A heavy router bed stands on six levelling feet. This plate takes the thrust of one foot and passes it to two upright cheeks under the bed's side member.

Datum: the side member's centreline across the bed, the foot's axis along it, and the floor.

- The levelling foot has an M24 stem, 114 mm outboard of the centreline. Its shoulder reaches 11 mm above the floor.
- The two cheeks, 12.7 mm thick, stand 110 mm either side of the foot's axis. They run from 123 mm inboard to 147 mm outboard, and their lower edges lie 39 mm above the floor.
- Load: up to 10 kN on one foot, when a neighbour isn't bearing.
- The foot must adjust on site.
- Yearly need: 900.

One piece of S235 wide flat, 280 × 260 × 25 mm, does this: sawn, drilled and tapped M24, then welded to the cheeks.

The thickness comes from thread and bending together. 25 mm gives the M24 stem a full diameter of thread and leaves 3 mm above the foot's shoulder. Between the cheeks the clear span is 207 mm, so 10 kN in the middle makes 518 N m. The hole lies 38 mm from the outer edge. Counting only a 76 mm strip round it, less the hole, the modulus is 52 × 25² / 6 = 5,400 mm³ and the stress 96 MPa, well under yield.

The plate runs 5 mm past the cheeks' ends and nearly 14 mm past their outer faces, which is the ledge for the fillet welds.

The part in CadQuery (millimetres):

```python
"""Foot plate. x runs outboard from the middle of the bed, with the side member's centreline at x = 608; y = 0 is the foot's axis; z = 0 is the plate's underside, 14 above the floor."""

import cadquery as cq

FOOT_X = (480, 760)
FOOT_L = 260
FOOT_T = 25
LEVELLER_X = 722

result = (
    cq.Workplane("XY")
    .center(sum(FOOT_X) / 2, 0)
    .rect(FOOT_X[1] - FOOT_X[0], FOOT_L)
    .extrude(FOOT_T)
    .cut(cq.Workplane("XY").center(LEVELLER_X, 0).circle(24 / 2).extrude(FOOT_T))  # M24 for the levelling foot
)
```
